A leg prosthesis has a thermoplastic socket with a tapered oval tip. This part sits inside the tip and joins it to a titanium coupling below.

Datum: the coupling's shoulder and the axis of its stud; x to the wearer's inner side, y backward, z up.
- Stud: M36 x 1.5, 12.5 mm long.
- Inside of the tip, about: x -28 to 39, y -27 to 24 at z = 0; x -49 to 66, y -52 to 34 at z = 29. The sides bulge smoothly.
- A welded plastic skin will cover the part from above. In the middle, keep everything above z = 16 free for skin and limb.
- Load: 2.3 kN with a moment of about 145 N m; the plastic must not be loaded at a point.
- The stud must have no play, and must be retightened from outside, through the back of the socket.
- Sweat and damp. 3,000 a year.

The plastic can take the moment only if it is spread, so the part is a cup that follows the tip's taper for its full 29 mm height. Its wall is 3.5 mm. An oval, tapering cup is slow to mill, so it is investment cast in A356, supplied heat-treated; only the floor, its thread and slit, and the screw's hole and notch are machined. Left bare, it would be eaten by sweat where it touches the titanium stud and the stainless screw, so it is anodised and sealed after machining, about 0.01 mm thick. Half of that grows outward and takes about 0.02 mm from each thread's pitch diameter. Both threads are cut to 6H, which leaves at least 0.024 mm on a 6g stud or screw, so they still go together. Tightening can scratch the film, so stud and screw are set in medium thread locker, which keeps sweat out of the threads. It cures poorly between titanium, stainless steel and anodised aluminium, so the threads are first wetted with its activator. Retightening breaks the cured locker on the screw, so the screw is then taken out through the back of the socket, cleaned and set in fresh locker.

The floor is 13 mm thick, which takes the whole 12.5 mm stud and stays under the 16 mm limit. A plain thread would work loose under reversing moments. A 2 mm slit therefore runs from the thread out through the inner side, and an M5 screw across it closes the thread on the stud.

The screw lies 23.5 mm from the stud's axis, which leaves 2.75 mm between its clearance hole and the thread. Its head seats 10 mm behind the axis, in a notch open to the back, where a key reaches it. The near side is drilled 5.5 mm and the far side tapped.

The part in build123d (millimetres):

```python
"""Anchor, drawn in the leg's own frame: the brief's datum lies at x = 0, y = -5, z = 43, with its axes the same way."""

import functools
import math
from bisect import bisect
from build123d import *

UP, DOWN = (Align.CENTER, Align.CENTER, Align.MIN), (Align.CENTER, Align.CENTER, Align.MAX)
DOME_Y = -5
DOME_Z = 8
RECEIVER_TOP = 35
ANCHOR_THREAD = 36  # M36 x 1.5, cut to 6H; anodising after machining takes 0.02 of its play
SOCKET = [  # z, x0, x1, y0, y1 of the socket's outside
    (14, -24, 28, -31, 20), (27, -29, 35, -33.2, 21.8), (40, -34, 45, -38, 24), (52, -43.5, 57, -50, 28), (66, -53, 69.5, -61, 33), (84, -60, 80.5, -71, 41),
    (112, -63.5, 84.5, -76, 53), (145, -65, 86, -78, 60), (200, -67, 89, -81, 65), (345, -72, 96, -87, 80)]
SOCKET_WALL = 6
GLUE_LINE = 0.15
FLOOR_Z, FLOOR_T = DOME_Z + RECEIVER_TOP, 13  # the anchor's floor is faced, threaded for the coupling and slit on its inner side
ANCHOR_TOP = 72
ANCHOR_WALL = 3.5
PINCH_X, PINCH_SEAT, PINCH_NOTCH, PINCH_HOLE_L, PINCH_TAPPED = 23.5, 10, 10, 30, 27  # a screw across the slit draws the anchor onto the coupling's thread
SLIT_W = 2
POINT = 0.5 / math.tan(math.radians(59))  # length of a drill's point, in diameters
FLOOR = Pos(0, DOME_Y, FLOOR_Z)
REAR = Rot(-90, 0, 0)
PINCH = FLOOR * Pos(PINCH_X, PINCH_SEAT, FLOOR_T / 2) * REAR


def even(rows, count):
    """Rows at even steps, on curves that pass through the given ones and never overshoot them."""
    steps = [math.hypot(b[0] - a[0], max(abs(v - u) for u, v in zip(a[1:5], b[1:5]))) for a, b in zip(rows, rows[1:])]
    rates = [[(v - u) / h for u, v in zip(a, b)] for a, b, h in zip(rows, rows[1:], steps)]
    slopes = [rates[0], *([2 * p * q / (p + q) if p * q > 0 else 0 for p, q in zip(a, b)] for a, b in zip(rates, rates[1:])), rates[-1]]
    out = []
    for i in range(count):
        s, k = i * sum(steps) / (count - 1), 0
        while k < len(steps) - 1 and s > steps[k]:
            s, k = s - steps[k], k + 1
        t, h = s / steps[k], steps[k]
        out.append([(1 + 2 * t) * (1 - t) ** 2 * a + t * (1 - t) ** 2 * h * p + t * t * (3 - 2 * t) * b + t * t * (t - 1) * h * q for a, b, p, q in zip(rows[k], rows[k + 1], slopes[k], slopes[k + 1])])
    return out


def oval(z, x0, x1, y0, y1):
    points = [((x0 + x1) / 2 + (x1 - x0) / 2 * math.sin(k * math.pi / 8), (y0 + y1) / 2 + (y1 - y0) / 2 * math.cos(k * math.pi / 8), z) for k in range(16)]
    return Wire([Edge.make_spline(points, periodic=True, parameters=list(range(17)))])


@functools.cache
def socket_body(wall=0.0):
    """The socket's outside, or with wall the model that it is drawn over."""
    fine = even(SOCKET, 300)

    def side(i, z):
        inward = [Vector(a[0] + b[0], a[i] + b[i]) / 2 + Vector(a[i] - b[i], b[0] - a[0]).normalized() * (wall if i % 2 else -wall) for a, b in zip(fine, fine[1:])]
        k = min(max(bisect([p.X for p in inward], z), 1), len(inward) - 1)
        a, b = inward[k - 1:k + 1]
        return a.Y + (b.Y - a.Y) * (z - a.X) / (b.X - a.X)
    return Solid.make_loft([oval(z, *(side(i, z) for i in range(1, 5))) for z, *_ in even(SOCKET, 36)])


def drilled(place, d, depth, thread=0, tapped=0, lead=0.0):
    """Cuts a drilled hole into -z of place, with the drill's point; a thread is drawn at its major diameter."""
    mouth = [(thread / 2, lead), (thread / 2, -tapped), (d / 2, -tapped)] if thread else [(d / 2, lead)]
    section = Plane.XZ * Face(Wire.make_polygon([(0, lead), *mouth, (d / 2, -depth), (0, -depth - POINT * d)]))
    add(Solid.revolve(section, 360, Axis.Z).moved(place), mode=Mode.SUBTRACT)


def socket_slice(wall, bottom, top):
    return socket_body(wall) & Solid.make_box(300, 300, top - bottom, Plane((-150, -150, bottom)))


ANCHOR_OUTSIDE = SOCKET_WALL + GLUE_LINE
ANCHOR_INSIDE, ANCHOR_FLOOR = ANCHOR_OUTSIDE + ANCHOR_WALL, FLOOR_Z + FLOOR_T


def anchor_room():
    return socket_slice(ANCHOR_INSIDE, ANCHOR_FLOOR, ANCHOR_TOP + 1)


def anchor_casting():
    with BuildPart(mode=Mode.PRIVATE) as casting:
        add(socket_slice(ANCHOR_OUTSIDE, FLOOR_Z, ANCHOR_TOP))
        add(anchor_room(), mode=Mode.SUBTRACT)
    return casting.part


def pinch_notch():
    """The flat under the clamp screw's head, open to the anchor's underside."""
    with BuildSketch(mode=Mode.PRIVATE) as notch:
        SlotCenterPoint((0, FLOOR_T / 2), (0, 0), PINCH_NOTCH)
    return notch.sketch


with BuildPart() as anchor:
    add(anchor_casting())
    with Locations(FLOOR):
        Cylinder(ANCHOR_THREAD / 2, FLOOR_T, align=UP, mode=Mode.SUBTRACT)
        Box(100, SLIT_W, ANCHOR_TOP, align=(Align.MIN, Align.CENTER, Align.MIN), mode=Mode.SUBTRACT)
    extrude(PINCH * pinch_notch(), amount=40, mode=Mode.SUBTRACT)
    with Locations(PINCH):
        Cylinder(2.75, PINCH_SEAT, align=DOWN, mode=Mode.SUBTRACT)
    drilled(PINCH, 4.2, PINCH_HOLE_L, 5, PINCH_TAPPED)

result = anchor.part
```
